- Carries the right half of a spray boom on a drone's rear leg, and lets it swing back for transport.
- Datum: the hinge's upright axis at the boom's mid-height. x points outward along the spread boom, y forward, z up.
- Leg: upright 20 mm tube, axis at (−52.6, 8.8). It is free from z = −45 to 77, and has a 3.1 mm locating hole facing +y at z = −8.
- Boom's end: 12 mm thick, 19 mm wide, rounded about the hinge. An M5 thumb screw holds it down; the screw's 20 mm star begins at z = 16.5.
- A 4 mm dowel, 15 mm out from the hinge, stands 2 mm below the boom's end. It must lock the boom at 0°, 60° and 90° backward, with firm stops at 0° and 90°.
- Load: 20 N in any direction at the tip, 598 mm out.
- Crop chemicals; 200 a year.

The push at the tip makes 12 N m. On a dowel 15 mm from the hinge that is 800 N, borne by at most 2 mm of hole: 100 MPa or more. I therefore mill the bracket from one block of 7075-T6. Left bare, that alloy pits in crop chemicals, since it holds copper: the bracket is anodised after milling, 10 to 15 µm thick, and sealed. About half of the coating grows outward, so it narrows a bore by at most 0.015 mm; the leg has 0.05 mm of play and the dowel 0.1. A thread's pitch diameter shrinks by up to 0.03 mm, and a common 6H thread may leave an M3 screw only 0.02, so I have all threads tapped to 6G, which is 0.02 mm wider.

An 8 mm shelf lies under the boom's end, with an M5 thread and three 4.1 mm dowel holes. Two 5 mm walls stand on it, 9.5 mm from the hinge, which is half the boom's width. One stops the boom when spread, the other when it is right back. They end at z = 14, below the screw's star.

The forward wall runs on as a web to a 26 mm collar round the leg. It is 44 mm high there, so an upward push bends it at under 10 MPa and a level one at about 70. It tapers toward the shelf to save weight.

Two M3 screws pinch the slit collar. A third, in the leg's hole, sets height and heading.

The part in build123d (millimetres):

```python
"""Right boom bracket. A collar on the rear leg with a gusset out to a shelf; the shelf's two walls stop the boom's end spread and folded."""

import math
from build123d import *

CLEAR = {3: 3.4, 4: 4.5, 5: 5.5, 6: 6.6}
LEAD_IN = 0.5
CLAMP_PLAY = 0.05
SLIT = 1.5
LEG_D = 20
LEG_X = 90
LEG_Y = 172
TEE_D = 26
TEE_EAR = 22
TEE_EAR_W = 12
TEE_SCREW = 17.5
BOOM_HINGE, BOOM_SWEEP, BOOM_FOLD = (-102, 224, 203), 3.5, 90
KNUCKLE_D = 19
KNUCKLE_FLAT = 6
DOWEL_R = 15
DOWEL_HOLE = 4.1
BOOM_STATIONS = (0, 60, BOOM_FOLD)
SHELF_R, SHELF_T, STOP_T, BOOM_BRACKET_Z, BOOM_PINCH_Z = 20, 8, 5, (-30, 14), (-21, 5)
BOOM_LOCATING_Z = -8
UP, DOWN = (0, 0, 1), (0, 0, -1)
ON_FLOOR = (Align.CENTER, Align.CENTER, Align.MIN)


def polar(r, degrees):
    return r * math.cos(math.radians(degrees)), r * math.sin(math.radians(degrees))


def turned(point, degrees):
    c, s = polar(1, degrees)
    return point[0] * c - point[1] * s, point[0] * s + point[1] * c


def rod(d, at, way, length, mode=Mode.ADD):
    """A cylinder from a point along a direction."""
    with Locations(Plane(at, z_dir=way)):
        Cylinder(d / 2, length, align=ON_FLOOR, mode=mode)


def hole(d, at, way, depth):
    rod(d, at, way, depth, Mode.SUBTRACT)


def lead_in(d, at, way, size=LEAD_IN):
    """The chamfer at a bore's mouth."""
    with Locations(Plane(at, z_dir=way)):
        Cone(d / 2 + size, d / 2, size, align=ON_FLOOR, mode=Mode.SUBTRACT)


def block(xs, ys, zs, mode=Mode.ADD):
    with Locations((sum(xs) / 2, sum(ys) / 2, sum(zs) / 2)):
        Box(abs(xs[1] - xs[0]), abs(ys[1] - ys[0]), abs(zs[1] - zs[0]), mode=mode)


def near(sketch, *points):
    """The corners of a sketch that lie nearest to these points."""
    return [sketch.vertices().sort_by_distance((*p, 0))[0] for p in points]


def both(half):
    return -half, half


def on_ring(y):
    """How far along X from the leg's axis the collar's outside is, at this distance along Y from that axis."""
    return math.sqrt((TEE_D / 2) ** 2 - y ** 2)


def pinch(x, y, bottom, top, screws, locating):
    """The bore, slit and screw holes of a collar on a leg at x, y, whose ears point to -X and whose locating screw lies toward +Y."""
    hole(3, (x, y, locating), (0, 1, 0), TEE_D / 2)
    hole(LEG_D + CLAMP_PLAY, (x, y, bottom), UP, top - bottom)
    lead_in(LEG_D + CLAMP_PLAY, (x, y, top), DOWN)
    lead_in(LEG_D + CLAMP_PLAY, (x, y, bottom), UP)
    block((x - TEE_EAR, x), (y - SLIT / 2, y + SLIT / 2), (bottom, top), Mode.SUBTRACT)
    for z in screws:
        hole(CLEAR[3], (x - TEE_SCREW, y, z), (0, 1, 0), TEE_EAR_W / 2)
        hole(3, (x - TEE_SCREW, y, z), (0, -1, 0), TEE_EAR_W / 2)


BOOM_LEG = turned((-LEG_X - BOOM_HINGE[0], BOOM_HINGE[1] - LEG_Y), 90 + BOOM_SWEEP)  # the leg's axis, from the right hinge
KNUCKLE_R = KNUCKLE_D / 2
SHELF_Z = -KNUCKLE_FLAT - SHELF_T
GUSSET = [(BOOM_LEG[0] + 24, BOOM_BRACKET_Z[0]), (SHELF_R, SHELF_Z)]

(x, y), (bottom, top), wall = BOOM_LEG, BOOM_BRACKET_Z, KNUCKLE_R + STOP_T
with BuildPart() as bracket:
    with BuildSketch(Plane.XY.offset(bottom)) as stem:
        with Locations((x, y)):
            Circle(TEE_D / 2)
            Rectangle(TEE_EAR, TEE_EAR_W, align=(Align.MAX, Align.CENTER))
        Polygon((x, KNUCKLE_R), (SHELF_R, KNUCKLE_R), (SHELF_R, wall), (x, wall), align=None)
        roots = [(x + on_ring(v - y), v) for v in (KNUCKLE_R, wall)] + [(x - on_ring(v), y + v) for v in both(TEE_EAR_W / 2)]
        fillet(near(stem, *roots), 5.5)
    extrude(amount=top - bottom)
    with BuildSketch(Plane.XY.offset(SHELF_Z)) as head:
        Polygon((-wall, -SHELF_R), (SHELF_R, -SHELF_R), (SHELF_R, wall), (-wall - 8, wall), (-wall - 8, KNUCKLE_R), (-wall, KNUCKLE_R), align=None)
        fillet(near(head, (SHELF_R, -SHELF_R)), SHELF_R)
        fillet(near(head, (-wall, KNUCKLE_R)), 5.5)
    extrude(amount=top - SHELF_Z)
    with BuildSketch(Plane.XY.offset(-KNUCKLE_FLAT)):
        with Locations((20 - KNUCKLE_R, KNUCKLE_R - 20)):
            RectangleRounded(40, 40, 6)
    extrude(amount=top + KNUCKLE_FLAT, mode=Mode.SUBTRACT)
    with BuildSketch(Plane.XZ):
        Polygon(GUSSET[0], (SHELF_R, bottom), GUSSET[1], align=None)
    extrude(amount=-wall, mode=Mode.SUBTRACT)
    hole(5, (0, 0, SHELF_Z), UP, SHELF_T)
    for station in BOOM_STATIONS:
        hole(DOWEL_HOLE, (*polar(DOWEL_R, -station), SHELF_Z), UP, SHELF_T)
    pinch(x, y, bottom, top, BOOM_PINCH_Z, BOOM_LOCATING_Z)

# Threads are tapped to 6G; then the whole bracket is anodised, 10 to 15 µm thick, and sealed
result = bracket.part
```
